Twelve magnets whirl round the coils of a small outrunner motor. This ring holds them and closes their magnetic circuit.

Datum: arm surface on the motor axis; mm.
- Magnets: 3.2 wide, 1.3 thick, 0.11 g each, with their outer faces 8.03 from the axis. They stand from 3.7 to 7.1 high.
- An aluminium cap enters from above and must stay tight. Its spigot is 16.14 across and its flange rests on the ring at 7.9.
- The motor's feet below reach up to 2.8.
- Speed up to 78,300 rpm unloaded, on a freshly charged pack (13.05 V at 6000 rpm/V).
- It is in the open air.
- 8,000 a year; weight counts.

Magnetic steel is a must here, and free-cutting 11SMnPb30 turns quickly from hollow bar. Tumbling and a plated coat follow, against rust.

The bore is 16.1 mm: 0.02 mm of glue behind the magnets and a 0.04 mm press on the cap. The wall is 0.8 mm. It has to carry the field of half a magnet, 1.6 mm wide, so the field in the steel can be up to twice as dense as in the magnet. A much thinner wall would saturate and cost torque.

The spin is no problem. At 78,300 rpm each magnet pulls outward with about 54 N, which with the ring's own weight gives some 67 MPa of hoop stress. The press fit loads the top edge harder: 0.04 mm on 16.1 mm is a stretch of 0.25%, or about 500 MPa if the cap didn't give at all, and this steel yields near 400 MPa. The aluminium cap does give, and takes part of it. Should the edge still yield a little, it keeps its grip, as the steel stretches several per cent before it breaks.

The ring is 4.5 mm high, from 3.4 to 7.9, so it covers the magnets and clears the feet by 0.6 mm. A 0.2 mm chamfer inside the top edge guides the cap in.

CAD program (FreeCAD, mm):

```python
"""Rotor ring. z = 0 is its lower edge, 3.4 mm above the arm surface."""

import FreeCAD as App
import Part
from FreeCAD import Vector

BELL_D = 17.7
RING_BORE = 16.1
RING_H = 4.5
RING_CHAMFER = 0.2

ring = Part.makeCylinder(BELL_D / 2, RING_H)
lower_edge = [e for e in ring.Edges if abs(e.CenterOfMass.z) < 1e-3]
ring = ring.makeChamfer(RING_CHAMFER, lower_edge)
ring = ring.cut(Part.makeCylinder(RING_BORE / 2, RING_H))
bore_edge = [
    e
    for e in ring.Edges
    if abs(e.CenterOfMass.z - RING_H) < 1e-3 and abs(e.Curve.Radius - RING_BORE / 2) < 1e-3
]
ring = ring.makeChamfer(RING_CHAMFER, bore_edge)

result = ring
Part.show(result)
```
